A robot joint's electronics need a removable cover. The joint's barrel, 116 mm across with a 2.5 mm wall, is cut at 21°, and the cut crosses the barrel's axis 38 mm above the datum, highest toward the side port at 0°; three spacers with M3 threads end 52.25 mm above the datum, at 50 mm radius and 60°, 180° and 300°. Wires inside bow up to 58 mm, a foam gasket 1.5 mm thick lies on the rim and should be squeezed to about 1 mm, and people and fixtures knock against the cover in a dusty, splashed workshop. We use 7,500 a year.

I mould it in ABS with a 2 mm wall. The sides lean inward from the rim to the crown, so it leaves the mould along the joint's axis. The top is at 64 mm, which leaves 62 inside for wires that reach 58. A 13 mm round softens the edge that people touch.

The spacers end well below the crown, so each screw sits in a scallop whose floor rests on its spacer. The scallops taper by 4° for release.

A knock from the side shouldn't land on three small screws. A bead round the edge therefore reaches 1.2 mm down over the barrel's rim, with 0.2 to 0.3 mm of play, to pass the blow to the metal. It meets the rim after about 0.25 mm. Screw holes of 3.4 mm would leave an M3 screw only 0.2 mm all round, and the screws would be struck first. The holes are therefore 4 mm, which leaves 0.5 mm all round. The 7 mm washer under each screw's head has 0.25 mm to the scallop's wall and 0.1 mm on the screw, so it too passes on no blow before 0.35 mm. The rebate inside the bead holds the gasket and is 1 mm deep above the rim, so the gasket's squeeze is set once the floors sit on the spacers.

The part in FreeCAD (millimetres):

```python
"""Large lid."""

import math
import FreeCAD as App
import Part
from FreeCAD import Vector

LID_HOLE = 4  # leaves an M3 screw 0.5 all round, so that the bead meets the housing's rim first
GASKET = 1.5
SQUEEZE = 0.5
BEAD_OUT, BEAD_HIGH, SKIRT, SKIRT_PLAY = 1.4, 3.6, 1.2, 0.2  # the lid's bead reaches down over the housing's rim by SKIRT
SCALLOP, SCALLOP_BLEND, BEAD_ROUND = 7.5, 1.5, 0.9

radius = 58
rim, slant = 38, 21
lid_top, lid_radius, lid_round, lid_wall = 64, 55.5, 13, 2
post_circle = 50
post_angles = (60, 180, -60)
lid_seat = 52.25


def polar(r, angle, z=0):
    return Vector(r * math.cos(math.radians(angle)), r * math.sin(math.radians(angle)), z)


def rim_outline(r, lift=0):
    """Where a barrel of radius r meets the slanted rim, raised along the axis by lift."""
    z = rim + lift
    rise = r * math.tan(math.radians(slant))
    ellipse = Part.Ellipse(Vector(r, 0, z + rise), Vector(0, r, z), Vector(0, 0, z))
    return Part.Wire([ellipse.toShape()])


def slot(r, z):
    """A slot of end radius r along x, from the post circle outwards."""
    near, far = post_circle, post_circle + 12
    up = Vector(0, 0, 1)
    return Part.Wire([
        Part.makeCircle(r, Vector(near, 0, z), up, 90, 270),
        Part.LineSegment(Vector(near, -r, z), Vector(far, -r, z)).toShape(),
        Part.makeCircle(r, Vector(far, 0, z), up, -90, 90),
        Part.LineSegment(Vector(far, r, z), Vector(near, r, z)).toShape(),
    ])


def lid_dome(inset):
    """The lid's outside, or with inset its inside, with a scallop for each screw."""
    crown = Part.Wire([Part.makeCircle(lid_radius - inset, Vector(0.4, 0, lid_top - inset))])
    dome = Part.makeLoft([rim_outline(radius + 0.3 - inset, -SKIRT), crown], True)
    top_edge = max(dome.Edges, key=lambda e: e.CenterOfMass.z)
    dome = dome.makeFillet(lid_round - inset, [top_edge])

    floor = lid_seat + lid_wall - inset
    height = lid_top - lid_seat + 1
    r = SCALLOP / 2 + inset
    scallop = Part.makeLoft([slot(r, floor), slot(r + height * math.tan(math.radians(4)), floor + height)], True, True)
    dome = dome.cut([scallop.rotated(Vector(0, 0, 0), Vector(0, 0, 1), angle) for angle in post_angles])

    if not inset:
        # the curved upper edges of the scallops
        posts = [polar(post_circle, angle) for angle in post_angles]
        edges = []
        for e in dome.Edges:
            c = e.CenterOfMass
            if c.z > floor + 0.1 and not isinstance(e.Curve, Part.Line):
                if any(math.hypot(c.x - p.x, c.y - p.y) < SCALLOP for p in posts):
                    edges.append(e)
        dome = dome.makeFillet(SCALLOP_BLEND, edges)
    return dome


def lid_outside():
    bead = Part.makeLoft([rim_outline(radius + BEAD_OUT, -SKIRT), rim_outline(radius + BEAD_OUT - 0.06, BEAD_HIGH - SKIRT)], True)
    top_face = max(bead.Faces, key=lambda f: f.CenterOfMass.z)
    bead = bead.makeFillet(BEAD_ROUND, top_face.Edges)
    return lid_dome(0).fuse(bead).removeSplitter()


def lid_inside():
    """With the rebate that holds the gasket and takes the housing's rim."""
    rebate = Part.makeLoft([rim_outline(radius + SKIRT_PLAY + 0.1, -SKIRT), rim_outline(radius + SKIRT_PLAY, GASKET - SQUEEZE)], True)
    return lid_dome(lid_wall).fuse(rebate).removeSplitter()


lid = lid_outside().cut(lid_inside())
lid = lid.cut([Part.makeCylinder(LID_HOLE / 2, lid_wall, polar(post_circle, angle, lid_seat)) for angle in post_angles])

result = lid
Part.show(result)
```
